A laser cutting head warms up from stray light. I'd like water to take away about 30 W through one of its side faces.

On that face, x is measured from the beam's axis and z along the beam. M4 threads are at x = −15, z = −34 and −16. A bracket begins at z = 22, and the head's upper end is at z = −45. You have x from −35 to 35, and 25 mm outward. Above the head's end stands a round flange of 34 mm radius about the beam; the side face is 35 mm from the beam.

Water comes and goes from above, at 4 bar and 1 litre a minute, through two bought M6 fittings for 8 mm hoses, 13 mm across. They reach 16 mm beyond their seats. It must not leak onto the optics. Please allow for 200 a year.

At 1 litre a minute, 30 W warms the water by less than half a degree, so simple drilled passages are enough.

The block is 40 x 48 x 16 mm, sawn from 6061 flat bar, which conducts well. Two 5 mm holes go in from the top end, 24 mm apart, and a 4.2 mm cross hole joins them near the bottom. The water thus runs down one side and up the other. Only the cross hole's mouth needs closing, with an M5 plug and sealant. There is no lid or gasket that could leak toward the optics.

The holes lie in the middle of the thickness, with 5.5 mm of metal on either side. That also puts the fittings 2.5 mm clear of the round flange above.

Two M4 screws pass between the water holes, with their heads sunk 6 mm, and pull the flat back against the head. Anodising protects the passages from the water.

The model, in FreeCAD:

```python
"""Cooling block."""

import FreeCAD as App
import Part
from FreeCAD import Vector


def tapped(place, out, d, pitch, depth, beyond):
    """Cutter of a tapped hole. Its place lies in the face that the tool enters, with out pointing out of it."""
    r, core = d / 2, (d - pitch) / 2
    drilled = depth + beyond  # Depth of the drill's full diameter.
    half = [(0, 0.2), (r, 0.2), (r, -depth), (core, -depth), (core, -drilled), (0, -drilled - 0.6 * core), (0, 0.2)]
    profile = Part.Face(Part.makePolygon([Vector(x, 0, z) for x, z in half]))
    tool = profile.revolve(Vector(0, 0, 0), Vector(0, 0, 1), 360)
    tool.Placement = App.Placement(place, App.Rotation(Vector(0, 0, 1), out))
    return tool


BODY_HALF = 35
COOLER, COOLER_T = (-35, 5, -42, 6), 16  # x and z, on the left side
COOLER_SCREWS = [(-15, -34), (-15, -16)]  # x and z
SCREW_CLEARANCE, SCREW_HEAD, SUNK = 4.5, 8, 6
MIDDLE = BODY_HALF + COOLER_T / 2

WATER_PORTS = [tapped(Vector(x, MIDDLE, COOLER[2]), Vector(0, 0, -1), 6, 1, 9, 33) for x in (-27, -3)]
WATER_PLUG = tapped(Vector(COOLER[1], MIDDLE, COOLER[3] - 9), Vector(1, 0, 0), 5, 0.8, 5.2, 27.8)

cooler = Part.makeBox(COOLER[1] - COOLER[0], COOLER_T, COOLER[3] - COOLER[2],
                      Vector(COOLER[0], BODY_HALF, COOLER[2]))

# Clearance holes, with counterbores as the heads lie sunk under the face.
for x, z in COOLER_SCREWS:
    cooler = cooler.cut(Part.makeCylinder(SCREW_CLEARANCE / 2, COOLER_T + 0.4,
                                          Vector(x, BODY_HALF - 0.2, z), Vector(0, 1, 0)))
    cooler = cooler.cut(Part.makeCylinder(SCREW_HEAD / 2, SUNK + 0.2,
                                          Vector(x, BODY_HALF + COOLER_T - SUNK, z), Vector(0, 1, 0)))

for tool in WATER_PORTS + [WATER_PLUG]:
    cooler = cooler.cut(tool)

result = cooler
Part.show(result)
```
